An instrument frame has eight flat seats, four on each face. Each needs a replaceable pad that brings the clamped part 6 mm above the seat. Four pads together carry a plate that must stay flat within 0.02 mm; the other four carry balance bars.

Datum: the centre of one pad, x outward. The seat runs from x = −34 to 28, open at both ends, and is 90.4 mm long in y. Beyond it the pad must cover the edge of a side pad, out to x = 34. The clamped plate covers everything inside x = +1. It is held by M8 screws at x = −20, y = ±28, each pulling about 16 kN, and an 8 mm dowel passes at x = −20, y = 0 on some pads. The frame has M5 threads at x = 14, y = ±28 for the pad itself. Nothing may stand above the pad's top.

Handled often, indoors. We need 160 a year.

Four separate pads act as one plane, so thickness is what counts. Each pad is milled from 6061-T6, 68 × 90 × 6 mm, with grinding stock on its faces. All eight of a table are then ground in one set, so they share one thickness. Hard anodising protects the faces from repeated loading.

Three Ø9 holes at x = −20 pass the two M8 screws and the dowel. All pads have all three, so any pad fits any seat. Two countersinks at x = 14 sink the pad's own M5 heads level with the top.

The plate bears on a strip 35 mm wide and 90 mm long. Less the holes, that is 2,960 mm², so two screws press it with 32,000 / 2,960 = 11 MPa, which aluminium bears easily.

The part in CadQuery (millimetres):

```python
"""Plate pad."""

import cadquery as cq

CLEAR = {3: 3.4, 4: 4.5, 5: 5.5, 6: 6.6, 8: 9, 10: 11, 12: 13.5, 16: 18, 20: 22}  # ISO 273
SUNK_HEAD = 2.24  # ISO 10642, times the thread

PAD_T = 6
PAD_L = 90
PAD_HOLE_Y = 28
PLATE_PAD, PLATE_PAD_X, PLATE_PAD_SCREW_X = (68, PAD_L), 229, 243
PLATE_SCREW_X = 209

result = (
    cq.Workplane("XY")
    .rect(*PLATE_PAD)
    .extrude(PAD_T)
    .faces(">Z")
    .workplane(origin=(0, 0, PAD_T))
    .pushPoints([(PLATE_PAD_SCREW_X - PLATE_PAD_X, y) for y in (-PAD_HOLE_Y, PAD_HOLE_Y)])
    .cskHole(CLEAR[5], SUNK_HEAD * 5, 90)
    .faces(">Z")
    .workplane(origin=(0, 0, PAD_T))
    .pushPoints([(PLATE_SCREW_X - PLATE_PAD_X, y) for y in (-PAD_HOLE_Y, 0, PAD_HOLE_Y)])
    .hole(CLEAR[8])
)
```
